Brass strip, 0.5 mm thick, is fed through a stamping die at 180 strokes a minute. Before a sprung plate clamps it, small pins in that plate must enter holes in the strip and pull it into position. If the strip is misfed, they meet solid brass and must give way without piercing it.

Measured up from the plate's clamping face:
- Holes in the strip: 1.5 mm. Below the strip is a clear 1.6 mm hole.
- Bore in the plate: 1.5 mm from 0 to 9 mm, then a 4.5 mm pocket up to 25 mm.
- A spring in the pocket, 4 mm outside and 14 mm long as fitted, pushes down with 14 N, and with 25 N when 2 mm shorter.
- Brass shear strength: 340 MPa.
- Light oil only.
- Six in each die, 120 a year.

This pin has two jobs: to centre the strip finely, and to retreat when there is no hole. The stem is 1.48 mm, 0.01 mm a side smaller than the hole. The nose tapers from 0.7 mm to full size over 1.2 mm, so it can catch a hole that lies up to (1.5 - 0.7) / 2 = 0.4 mm out.

It stands 2 mm out of the plate. That puts 0.8 mm of full diameter below the face, enough to pass right through the 0.5 mm strip. On a misfeed it slides back the same 2 mm. The spring then pushes with 25 N, while shearing a 0.7 mm hole would take π x 0.7 x 0.5 x 340 = 374 N. Behaviour at full speed is still to be tested.

A 4 mm head rests on the pocket's floor and carries the spring. It is turned from O1 rod, hardened to 58 HRC against wear, and ground.

CAD program (CadQuery, mm):

```python
"""Pilot."""

import cadquery as cq

PILOT_HOLE = 1.5
PILOT_D, PILOT_OUT, PILOT_NOSE, PILOT_GUIDE = PILOT_HOLE - 0.02, 2, 1.2, 9
PILOT_HEAD_D = 4
PILOT_HEAD_H = 2
PILOT_BACK = PILOT_GUIDE + PILOT_HEAD_H
PILOT_POINT = [(0.7, -PILOT_OUT), (PILOT_D, PILOT_NOSE - PILOT_OUT), (PILOT_D, PILOT_GUIDE)]
profile = [(0, -PILOT_OUT), *PILOT_POINT, (PILOT_HEAD_D, PILOT_GUIDE), (PILOT_HEAD_D, PILOT_BACK), (0, PILOT_BACK)]

result = (
    cq.Workplane("XZ")
    .polyline([(d / 2, z) for d, z in profile])
    .close()
    .revolve(360, (0, 0, 0), (0, 1, 0))
)
```
